Inside the door, a frame has to clamp the window pane against its foam bed. It faces a chamber that is wiped with ethanol and lit at 254 nm.

Positions are (x, z) in mm, from the door's centre line and up from the bench. The window is 430 x 135 with 16 corners, centred at z 131. The pane laps it by 6 all round and lies flush with the door's back. The door has M3 threads at (±79, ±237; 214) and (0, ±130; 44).

Two stay brackets are screwed on over the frame at (±241; 75, 108), M3. So is a spring anchor that covers x -169 to -143, z 36.5 to 48.5, with M4 screws at (-158, -148; 42.5). It passes 4.1 N m to the door and needs a flat seat.

Hinge leaves lie on the door from x ±170 to ±210, up to z 46.5. The fascia's lip starts at z 232, and the chamber walls are at x ±249. 300 a year.

I cut the frame by laser from 1 mm stainless 304, deburr it and passivate it. It stays flat, with no bends, and has no coating for ethanol or UV to attack.

Its opening matches the window, 430 x 135 mm, so it laps the pane by 6 mm all round and also covers the pane's edge. The outside is 494 mm wide and runs from z 48 to z 222. The 32 mm side bands leave room for the stay brackets, whose screws clamp the frame as well.

Between the hinges the lower edge drops to z 36, over a width of 338 mm. This tab takes the lower row of screws and puts the spring anchor on one level seat. It ends 1 mm short of each hinge leaf, and beside it the frame's edge passes 1.5 mm above the leaves.

The holes are 3.6 mm for M3 and 5 mm for M4. Thirteen threads in the door have to line up with them, and only the clamping matters, not the exact place.

The model, in build123d:

```python
"""Window frame."""

from build123d import *

BACK = (0, 1, 0)
SIDES = (-1, 1)
STANDING = (Align.CENTER, Align.CENTER, Align.MIN)
CUT = Mode.SUBTRACT
THIN = 1
LOOSE_M3 = 3.6
LOOSE_M4 = 5
BASE_Z = 10
BASE_T = 10
FLOOR = BASE_Z + BASE_T
DOOR_T = 9
WINDOW, WINDOW_R, WINDOW_Z = (430, 135), 16, 131
TRIM_HALF, TRIM_Z, TRIM_TAB = 247, (48, 222), (169, 36)
TRIM_SCREWS = [(x, 214) for x in (-237, -79, 79, 237)] + [(x, 44) for x in (-130, 0, 130)]
HINGE_R = 5.5
HINGE = Vector(0, DOOR_T + HINGE_R, FLOOR + THIN + HINGE_R)
ANCHOR_S = 12
ANCHOR_END = 4
ANCHOR_Z = 42.5
ANCHOR_HOLES = (7, 17)
TORSION = Vector(TRIM_TAB[0] - ANCHOR_END, DOOR_T + THIN + ANCHOR_S / 2, HINGE.Z + 1)
ANCHOR_SCREWS = [(x - TORSION.X, ANCHOR_Z) for x in ANCHOR_HOLES]
BRACKET_X, BRACKET_PITCH = 241, 33
STAY_EYE = Vector(0, 25, 91.5)
BRACKET_SCREWS = [(s * BRACKET_X, STAY_EYE.Z + t * BRACKET_PITCH / 2) for s in SIDES for t in SIDES]


def on(point, way, x=None):
    """The place at point whose z runs along way."""
    return Plane(origin=point, x_dir=x, z_dir=way).location


def pegs(points, way, d, length, mode=Mode.ADD):
    with Locations(*[on(p, way) for p in points]):
        Cylinder(d / 2, length, align=STANDING, mode=mode)


def holes(points, way, d, depth):
    pegs(points, way, d, depth, CUT)


def at_y(y, spots):
    return [(x, y, z) for x, z in spots]


def panel(xs, ys, r=0, mode=Mode.ADD):
    """A rectangle in a sketch, from edge to edge."""
    with Locations((sum(xs) / 2, sum(ys) / 2)):
        size = abs(xs[1] - xs[0]), abs(ys[1] - ys[0])
        RectangleRounded(*size, r, mode=mode) if r else Rectangle(*size, mode=mode)


def window(grow, mode=Mode.ADD):
    """The window's outline, grown all round, in a sketch."""
    with Locations((0, WINDOW_Z)):
        RectangleRounded(WINDOW[0] + 2 * grow, WINDOW[1] + 2 * grow, WINDOW_R + grow, mode=mode)


with BuildPart() as frame:
    with BuildSketch(Plane.XZ):
        panel((-TRIM_HALF, TRIM_HALF), TRIM_Z, 2)
        panel((-TRIM_TAB[0], TRIM_TAB[0]), (TRIM_TAB[1], WINDOW_Z), 2)
        window(0, CUT)
    extrude(amount=-THIN)
    holes(at_y(0, TRIM_SCREWS + BRACKET_SCREWS), BACK, LOOSE_M3, THIN)
    holes(at_y(0, ANCHOR_SCREWS), BACK, LOOSE_M4, THIN)

result = frame.part
```
